Fixed to a small motor's shaft, this pinion drives the first wheel of a servo's gear train at about 21,200 rpm, in both directions, and must not slip at the motor's 0.88 mN m in damp air at 60 °C. Taking the shaft's tip as datum, the shaft is 1.0 mm in diameter with a straight knurl of 1.02 mm from 0.15 to 1.25 mm below the tip; the motor's nose lies 1.6 mm below it, and another gear passes 0.95 mm above it. The wheel's axis is 5.33 mm away; it has 47 teeth of module 0.190 and 19 degrees pressure angle, a profile shift of -0.45, tip and root diameters of 9.1 and 8.32 mm, and lies 0.45 to 1.15 mm below the tip, with 0.04 mm of backlash wanted in the mesh. We need 500,000 a year.

The centres and module leave 9 teeth. With so few, I shift the profile by +0.45 to thicken their roots, which matches the wheel. The tooth force is only 0.88 mN m / 0.86 mm = 1 N, so moulded PA6 is enough.

The grip on the shaft is harder. The bore is 0.97 mm, so both the shaft and its knurl stretch it. I estimate that it still holds 1.2 mN m when damp and at 60 °C, to be tested. The mouth opens to 1.1 mm to start the press.

The root diameter is 1.39 mm, which leaves a wall of 0.21 mm round the bore. A knit line there could split, so one end is closed, 0.6 mm thick, and the mould fills through its middle. That end also stops on the shaft's tip and sets the depth. The pinion is 2.0 mm long, 0.35 mm short of the gear above.

CAD program (FreeCAD, mm):

```python
"""Motor pinion. Z runs from its closed end, which stops on the shaft's tip. The bore is tight enough to grip the knurl when it is damp and warm."""

import math
import FreeCAD as App
import Part
from FreeCAD import Vector

LEAD_IN = 0.15


class Teeth:
    def __init__(self, count, tip_d, root_d):
        self.count, self.tip_d, self.root_d = count, tip_d, root_d


class Stage:
    def __init__(self, centres, toward, pressure_angle, shift, pinion, wheel):
        self.centres, self.toward, self.pressure_angle = centres, toward, pressure_angle
        self.shift, self.pinion, self.wheel = shift, pinion, wheel


STAGE_1 = Stage(5.33, 0, 19, 0.45, Teeth(9, 2.22, 1.39), Teeth(47, 9.1, 8.32))  # the centres allow for the pinion's growth on its shaft
BACKLASH = 0.04  # more than damp teeth swell
PINION_FACE, PINION_CAP, PINION_BORE, PINION_MOUTH = 2.0, 0.6, 0.97, 1.1


def polar(radius, degrees):
    return Vector(radius * math.cos(math.radians(degrees)), radius * math.sin(math.radians(degrees)), 0)


def spline(points):
    curve = Part.BSplineCurve()
    curve.interpolate(points)
    return curve.toShape()


def involute_teeth(stage, teeth, shift, phase):
    """The outline of a spur gear, with the middle of one tooth at the angle phase. Each gap ends in one full round, tangent to both flanks."""
    alpha = math.radians(stage.pressure_angle)
    module = 2 * stage.centres / (stage.pinion.count + stage.wheel.count)
    count, tip, root = teeth.count, teeth.tip_d / 2, teeth.root_d / 2
    base = module * count / 2 * math.cos(alpha)
    half_at_pitch = (math.pi / 2 + 2 * shift * math.tan(alpha) - BACKLASH / module / 2) / count

    def slope(radius):
        return math.acos(min(base / radius, 1))

    def half_tooth(radius):
        return math.degrees(half_at_pitch + math.tan(alpha) - alpha - math.tan(slope(radius)) + slope(radius))

    def round_bottom(radius):
        """How deep the round reaches that leaves the flanks at that radius."""
        gap = math.radians(180 / count - half_tooth(radius))
        return radius * (math.cos(gap) - math.sin(gap) * math.tan(math.pi / 4 - (gap + slope(radius)) / 2))

    foot = root
    for _ in range(20):
        foot += (root - round_bottom(foot)) / 2
    radii = [foot + (tip - foot) * (k / 6) ** 1.5 for k in range(7)]
    rising = [polar(r, -half_tooth(r)) for r in radii]
    falling = [polar(r, half_tooth(r)) for r in reversed(radii)]
    tooth = [
        spline(rising),
        Part.Arc(rising[-1], Vector(tip, 0, 0), falling[0]).toShape(),
        spline(falling),
        Part.Arc(falling[-1], polar(root, 180 / count), polar(foot, 360 / count - half_tooth(foot))).toShape(),
    ]
    edges = [edge.rotated(Vector(0, 0, 0), Vector(0, 0, 1), phase + 360 * k / count) for k in range(count) for edge in tooth]
    return Part.Face(Part.Wire(edges))


def pinion_teeth(stage):
    """A pinion turns a tooth toward its wheel."""
    return involute_teeth(stage, stage.pinion, stage.shift, stage.toward)


pinion = pinion_teeth(STAGE_1).extrude(Vector(0, 0, PINION_FACE))
pinion = pinion.cut(Part.makeCylinder(PINION_BORE / 2, PINION_FACE - PINION_CAP, Vector(0, 0, PINION_CAP)))
pinion = pinion.cut(Part.makeCone(PINION_BORE / 2, PINION_MOUTH / 2, LEAD_IN, Vector(0, 0, PINION_FACE - LEAD_IN)))

result = pinion
Part.show(result)
```
